Design the spindle that carries the chuck of a drilling and tapping head, at up to 3,000 rpm in both directions.

- Datum: the front face of its bearing pair, z toward the tool.
- Bearings: two angular contact, 20 x 42 x 12, from z = -24 to 0, clamped from behind by an M20 x 1 lock nut 6 mm wide, which medium thread locker secures.
- Drive: a sleeve with a 16 mm bore from z = -60 to -32, and a 5 mm cross pin at z = -46.
- Seal: for a 20 mm shaft, with two lips, between z = 8.7 and 15.7. It is pushed on over the tool end.
- The fixed nose ends at z = 16; the chuck must clear it.
- Chuck: Jacobs taper JT6, 17.17 to 15.85 mm over 25.4 mm.
- Loads: 1,450 N thrust, 5.7 N m continuous, 17 N m peak.
- Runout at the taper: 0.02 mm at most.
- Chips and coolant at the nose. 1,500 a year.

Runout and a lasting seal track decide the material: 16MnCr5, turned from bar, case hardened ahead of the thread, then ground on seats, bearing shoulder and taper. The thread and the drilled tail stay tough.

A 25 mm collar in front of the bearings takes the thrust, and the lock nut pulls the pair against it. Next comes a 20 mm land, 9 mm long, for both seal lips. A cone of 25 degrees to the axis leads down to the taper, so the lips slide on without damage. The taper starts 5.6 mm in front of the fixed nose, which keeps the chuck clear.

The 16 mm tail is a slip fit in the sleeve, and the cross pin carries the torque. With its 5 mm hole the tail has about 590 mm³ of torsional section, so 17 N m gives 29 MPa.

Small undercuts let the grinding wheel run out at the shoulders. Each end has a 60 degree centre hole, drilled 2.5 mm and 5.3 mm wide at the mouth. Seats, shoulder and taper are all ground between these two, which are lapped after hardening. Gripped in a three-jaw chuck instead, the part could run out by 0.05 mm, against the 0.02 mm allowed. The holes are 5.5 mm deep, so the tail's ends 3 mm short of the cross pin's.

The part in CadQuery (millimetres):

```python
"""Spindle, tool end up. z = 0 is the tail's end; the brief's datum, the front face of the bearing pair, is at z = 57.
QUILL_Z, NOSE_PAIR_Z, SPINDLE_Z and CROSS_PIN_Z are heights in the whole head."""

import math
import cadquery as cq

LEAD_IN = 0.5
UNDERCUT_R, UNDERCUT_DEPTH = 1, 0.3  # at ground shoulders, where the wheel runs out
PILOT_FIT = 0.02
QUILL_Z, QUILL_L = 168, 409
BEARING = (20, 42, 12)
NOSE_NUT_H = 16
NOSE_SEAL = (20, 35, 7)
SEAL_LEAD_ANGLE = 25  # DIN 3760: the cone that leads the nose seal's lips on to the spindle
NOSE_PAIR_Z = QUILL_Z + QUILL_L - NOSE_NUT_H - 2 * BEARING[2]
LOCK_NUT = (20, 32, 6, 4)  # KM4: M20 x 1, outside, height, slots
SEAT_FIT = 0.01  # k5 on bearing seats
SPINDLE_Z, SPINDLE_L = 504, 104
SPINDLE_TAIL_D, SPINDLE_TAIL_L = 16, 25  # a slip fit in the sleeve
SPINDLE_COLLAR_D, SPINDLE_COLLAR_L, SPINDLE_LAND_L = 25, 7, 9
JT6_BIG, JT6_SMALL, JT6_L = 17.17, 15.85, 25.4  # Jacobs taper JT6, for a drill chuck
NUT_RELIEF_D, NUT_RELIEF_W = 18.4, 2  # run-out of the M20 x 1 threads
CROSS_PIN_D, CROSS_PIN_Z = 5, 515  # the sleeve is turned on the spindle until the two holes line up
CENTRE_D, CENTRE_MOUTH, CENTRE_DEPTH = 2.5, 5.3, 5.5  # centre holes, which it is ground between


def rise(height, angle):
    return height * math.tan(math.radians(angle))


def stepped(steps, lead=LEAD_IN):
    """(radius, z) along a shaft from z = 0, given (diameter, end) of each step; every edge that stands out is chamfered."""
    points, start = [], 0
    for k, (d, end) in enumerate(steps):
        r = d / 2
        over = [r - steps[n][0] / 2 if 0 <= n < len(steps) else math.inf for n in (k - 1, k + 1)]
        first, last = [min(lead, drop) if drop > 0.05 else 0 for drop in over]
        points += [(r - first, start), (r, start + first)] if first else [(r, start)]
        points += [(r, end - last), (r - last, end)] if last else [(r, end)]
        start = end
    return [p for k, p in enumerate(points) if not k or math.dist(p, points[k - 1]) > 1e-6]


def undercut(d, z, side):
    """The round groove at the end of a seat, which lies on this side of its shoulder at z."""
    return (
        cq.Workplane("XZ")
        .moveTo(d - UNDERCUT_DEPTH, z + side * UNDERCUT_R)
        .slot2D(d, 2 * UNDERCUT_R)
        .revolve(360, (0, 0, 0), (0, 1, 0))
    )


def centre_hole():
    """Down from z = 0: its 60 degree cone, then the drill's way and its point."""
    cone = rise((CENTRE_MOUTH - CENTRE_D) / 2, 60)
    return (
        cq.Workplane("XZ")
        .polyline([(0, -CENTRE_DEPTH), (CENTRE_D / 2, 0.3 * CENTRE_D - CENTRE_DEPTH), (CENTRE_D / 2, -cone), (CENTRE_MOUTH / 2, 0), (0, 0)])
        .close()
        .revolve(360, (0, 0, 0), (0, 1, 0))
    )


SPINDLE_SEAT = NOSE_PAIR_Z - SPINDLE_Z
SPINDLE_COLLAR = SPINDLE_SEAT + 2 * BEARING[2]
SPINDLE_LAND = SPINDLE_COLLAR + SPINDLE_COLLAR_L
SPINDLE_CONE = SPINDLE_LAND + SPINDLE_LAND_L
SPINDLE_STEPS = [(SPINDLE_TAIL_D - PILOT_FIT, SPINDLE_TAIL_L), (LOCK_NUT[0], SPINDLE_SEAT), (BEARING[0] + SEAT_FIT, SPINDLE_COLLAR), (SPINDLE_COLLAR_D, SPINDLE_LAND),
                 (NOSE_SEAL[0], SPINDLE_CONE)]
SPINDLE_UNDERCUTS = [(*SPINDLE_STEPS[k], -1) for k in (0, 2)] + [(NOSE_SEAL[0], SPINDLE_LAND, 1)]
SPINDLE_LEAD = [(NOSE_SEAL[0] / 2, SPINDLE_CONE), (JT6_BIG / 2, SPINDLE_CONE + rise((NOSE_SEAL[0] - JT6_BIG) / 2, 90 - SEAL_LEAD_ANGLE))]
SPINDLE_TAPER = [(JT6_BIG / 2, SPINDLE_L - JT6_L), (JT6_SMALL / 2 + 0.03, SPINDLE_L - 1), (JT6_SMALL / 2 - 1, SPINDLE_L)]

spindle = (
    cq.Workplane("XZ")
    .polyline([(0, 0), *stepped(SPINDLE_STEPS)[:-2], *SPINDLE_LEAD, *SPINDLE_TAPER, (0, SPINDLE_L)])
    .close()
    .revolve(360, (0, 0, 0), (0, 1, 0))
)

nut_relief = (
    cq.Workplane("XY", origin=(0, 0, SPINDLE_SEAT - NUT_RELIEF_W / 2))
    .circle(SPINDLE_COLLAR_D / 2)
    .circle(NUT_RELIEF_D / 2)
    .extrude(NUT_RELIEF_W)
)
spindle = spindle.cut(nut_relief)

for place in SPINDLE_UNDERCUTS:
    spindle = spindle.cut(undercut(*place))

cross_pin = (
    cq.Workplane("YZ", origin=(0, 0, CROSS_PIN_Z - SPINDLE_Z))
    .circle(CROSS_PIN_D / 2)
    .extrude(SPINDLE_TAIL_D, both=True)
)
spindle = spindle.cut(cross_pin)

spindle = spindle.cut(centre_hole().mirror("XY")).cut(centre_hole().translate((0, 0, SPINDLE_L)))

result = spindle
```
